Between a small motor and a worm, a valve actuator slows down in 4:1 steps. This wheel is the large half of the first two steps.

- Driven by a pinion with 16 teeth, module 0.8, 20°, profile shift +0.3, 8 mm wide. Centre distance: 32 mm.
- It drives the next pinion, whose hub carries it: Ø11.03 with an 8 mm bore, 5 mm long, ending at a shoulder formed by that pinion's teeth. The two must turn as one.
- A 10 mm round part stands 32 mm from the wheel's axis, so nothing may reach beyond R27.
- Worst torque, in the second step with the motor stalled: 0.24 N·m x 4 x 4 = 3.8 N·m. The tooth force is 150 N.
- Up to 200 rpm, greased, in a closed case.
- Each actuator holds two, so 6,000 are needed a year.

Four times 16 teeth makes 64. At module 0.8 the pair then has its 32 mm centre distance: 0.8 x (16 + 64) / 2. The pinion's teeth are shifted outward by 0.3, so these are shifted inward by the same amount, which keeps that distance. The tips come to Ø52.3 and clear the 10 mm neighbour by 0.8 mm. Each tooth is thinned by 0.06 mm for backlash.

The wheel is a plain disc 5 mm thick, as long as the hub it sits on, and narrower than the driving pinion, so the whole tooth width stays in mesh when the clusters float endwise. With a form factor near 0.4, the worst bending stress is 150 / (5 x 0.8 x 0.4) = about 94 MPa.

An 11 mm bore on the 11.03 mm hub makes a press fit. No key is needed, and none would fit well in so thin a hub.

The blank is turned from 42CrMo4 bar and hobbed. Nitriding hardens the teeth against wear, and the bore is ground afterwards to hold the fit.

The part in FreeCAD (millimetres):

```python
"""Spur gear."""

import math
import FreeCAD as App
import Part
from FreeCAD import Vector


def polar(radius, angle):
    return Vector(radius * math.cos(math.radians(angle)), radius * math.sin(math.radians(angle)), 0)


MODULE = 0.8
GEAR_Z = 64
SHIFT = 0.3
BACKLASH = 0.06
GEAR_W = 5
PINION_HUB_D = 11


def gear_radii(teeth, shift):
    """Root, pitch and tip radius."""
    return [MODULE * (teeth / 2 + k) for k in (shift - 1.25, 0, shift + 1)]


def involute(teeth, shift):
    """A 20 degree gear's section, with a gap on +x."""
    root, pitch, tip = gear_radii(teeth, shift)
    pressure = math.radians(20)
    base = pitch * math.cos(pressure)
    thick = MODULE * (math.pi / 2 + 2 * shift * math.tan(pressure)) - BACKLASH

    def flank(tooth, side, radius):
        roll = math.acos(base / radius)
        half = thick / 2 / pitch + math.tan(pressure) - pressure - math.tan(roll) + roll
        return polar(radius, 360 * (tooth + 0.5) / teeth + side * math.degrees(half))

    edges = []
    for k in range(teeth):
        rising = [flank(k, -1, r) for r in (root, (root + tip) / 2, tip)]
        falling = [flank(k, 1, r) for r in (tip, (root + tip) / 2, root)]
        tip_middle = polar(tip, 360 * (k + 0.5) / teeth)
        root_middle = polar(root, 360 * (k + 1) / teeth)
        next_root = flank((k + 1) % teeth, -1, root)
        edges += [
            Part.Arc(*rising).toShape(),
            Part.Arc(rising[-1], tip_middle, falling[0]).toShape(),
            Part.Arc(*falling).toShape(),
            Part.Arc(falling[-1], root_middle, next_root).toShape(),
        ]
    return Part.Face(Part.Wire(edges))


gear = involute(GEAR_Z, shift=-SHIFT).extrude(Vector(0, 0, GEAR_W))
gear = gear.cut(Part.makeCylinder(PINION_HUB_D / 2, GEAR_W))

result = gear
Part.show(result)
```
